Design the fixed half of a drone's rotor pivot, which joins the arm's end to the pivot's bearings. Four per aircraft, 240 a year, one pattern for all.

Datum: the pivot's axis (y) and the arm's middle plane; x away from the arm, z toward the motor.
- Two bearings, 6 × 13 × 5, 8 mm apart, centred on the plane.
- On the +y side a toothed wheel stands still against a face at y 10. It has a 12.96 mm spigot, 0.9 long, and three M3 screws on a 10 mm radius.
- On the −y side a 3 mm stop pin stands out at (−8.7, 5).
- Leads wrap round the pivot from 14.7 mm radius outward.
- The arm's 3 mm web lies in the middle plane and ends 25 mm from the pivot; the shell's inner face is near y 8.4. The arm's beam rises 15° inward, its centre line passing 14 mm below the axis, and is 26 mm high inside.

Loads: thrust 72 N, tilt torque 3.8 N m, motor torque 1.7 N m about z.

Bearing fits, a gear's seat and threads in thin walls point to 7075-T6, milled from both sides. The bore, the wheel's face and its threads come from one set-up, so the gear runs true to the bearings.

The eye is 27 mm across and 20 wide. Both bearings enter from the wheel's side into a 12.99 mm seat, against a 1 mm lip; the wheel's spigot closes the bore. The M3 threads and the stop pin's reamed hole keep about 2 mm of wall on each side.

A shank 13 mm high reaches 110 mm from the pivot along the beam. One face is bonded to the web and held by four M3 screws. A 78 × 9 mm land on the other face meets the shell. Just before the land, 30 mm out, the shank is 4.4 mm thick: thrust and tilt torque make 6 N m, or 48 MPa, and motor torque adds 41 MPa across its thin side. The alloy yields at about 500, which leaves room for fatigue.

CAD program (CadQuery, mm):

```python
"""Tip block. Both bearings go in from +y, the first against a lip; the tilt wheel's spigot closes the bore. The stop pin stands in the other face."""

import math
import cadquery as cq

PLY = 3
BOND = 0.15
PITCHES = {2: 0.4, 2.5: 0.45, 3: 0.5, 4: 0.7, 5: 0.8}  # ISO metric coarse
BEARING_D = 13
BEARING_SEAT = BEARING_D - 0.01  # N7
EYE_R, EYE_W, EYE_LIP, EYE_BORE = 13.5, 20, 1, 11
WHEEL_SCREW_R = 10
WHEEL_TAP = (7.5, 10)
SHANK_R, SHANK_ANGLE, SHANK_DROP, SHANK_L, SHANK_H, SHANK_FACE, SHANK_SCREWS = 14, 15, 14, 110, 13, 6, (36, 58, 80, 102)
SHANK_LAND, SHANK_LAND_AT, SHANK_LAND_Y = (78, 9), 69, 8.2  # the shank is bonded to the web, and this land on its other face to the arm's shell
DOWEL_GRIP = 0.02
STOP_PIN = (3, 16)
STOP_PIN_R = 10
STOP_PIN_ANGLE = 150
STOP_PIN_IN = 8


def turned(outline):
    """A solid of revolution about the y axis from (radius, y) corners."""
    return cq.Workplane("XY").polyline(outline).close().revolve(360, (0, 0), (0, 1))


def tapped_hole(d, thread, drilled):
    """Corners (radius, depth) of a blind tapped hole, with the drill's point."""
    core_r = (d - PITCHES[d]) / 2
    return [(0, 0), (d / 2, 0), (d / 2, thread), (core_r, thread), (core_r, drilled), (0, drilled + core_r * 0.6)]


def dowel_hole(d, depth):
    """Corners (radius, depth) of the blind reamed hole that a pin is pressed into so deep."""
    reamed_r, drilled_r = (d - DOWEL_GRIP) / 2, d / 2 - 0.1
    return [(0, 0), (reamed_r, 0), (reamed_r, depth + 0.5), (drilled_r, depth + 0.5), (drilled_r, depth + 1), (0, depth + 1 + drilled_r * 0.6)]


def wheel_screws():
    return [(WHEEL_SCREW_R * math.cos(math.radians(a)), WHEEL_SCREW_R * math.sin(math.radians(a))) for a in (90, 210, 330)]


SHANK_BACK = PLY / 2 + BOND / 2
STOP_PIN_AT = (STOP_PIN_R * math.cos(math.radians(STOP_PIN_ANGLE)), STOP_PIN_R * math.sin(math.radians(STOP_PIN_ANGLE)))


def shank_plane(y):
    """The level shank's x forward and z up, at y; what is extruded from it grows toward -y."""
    return cq.Workplane("XZ", origin=(0, y, -SHANK_DROP))


def from_eye(edge):
    """An edge's distance from the eye's axis."""
    return math.hypot(edge.Center().x, edge.Center().z)


seat, half = BEARING_SEAT / 2, EYE_W / 2

# the shank is made level, then tilted about the eye
shank = (
    shank_plane(SHANK_FACE)
    .polyline([
        (-SHANK_L, -SHANK_H / 2),
        (-4, -SHANK_H / 2),
        (6, SHANK_DROP - 8),
        (-9, SHANK_DROP + 4),
        (-24, SHANK_H / 2),
        (-SHANK_L, SHANK_H / 2),
    ])
    .close()
    .extrude(SHANK_FACE - SHANK_BACK)
    .union(cq.Workplane("XZ", origin=(0, SHANK_FACE, 0)).circle(SHANK_R).extrude(SHANK_FACE - SHANK_BACK))
)
shank = shank.edges("|Y").edges("<X").fillet(3)
shank = shank.edges("|Y").filter(lambda e: 20 < from_eye(e) < 27 and e.Center().z > -8).fillet(6)
shank = shank.edges("|Y").filter(lambda e: abs(from_eye(e) - SHANK_R) < 0.01 and e.Center().x < SHANK_R - 1).fillet(5)

land = (
    shank_plane(SHANK_LAND_Y)
    .center(-SHANK_LAND_AT, 0)
    .rect(*SHANK_LAND)
    .extrude(SHANK_LAND_Y - SHANK_FACE)
    .edges("|Y")
    .fillet(3)
)
shank_holes = shank_plane(half).pushPoints([(-s, 0) for s in SHANK_SCREWS]).circle(3 / 2).extrude(half)
shank = shank.union(land).cut(shank_holes).rotate((0, 0, 0), (0, 1, 0), SHANK_ANGLE)

eye = cq.Workplane("XZ", origin=(0, half, 0)).circle(EYE_R).extrude(EYE_W)
bore = turned([
    (0, half),
    (seat + 0.3, half),
    (seat, half - 0.3),
    (seat, EYE_LIP - half),
    (EYE_BORE / 2, EYE_LIP - half),
    (EYE_BORE / 2, -half),
    (0, -half),
])
tip = shank.union(eye).cut(bore)

wheel_hole = turned([(r, half - depth) for r, depth in tapped_hole(3, *WHEEL_TAP)])
for x, z in wheel_screws():
    tip = tip.cut(wheel_hole.translate((x, 0, z)))

pin_hole = turned([(r, depth - half) for r, depth in dowel_hole(STOP_PIN[0], STOP_PIN_IN)])
tip = tip.cut(pin_hole.translate((STOP_PIN_AT[0], 0, STOP_PIN_AT[1])))

result = tip
```
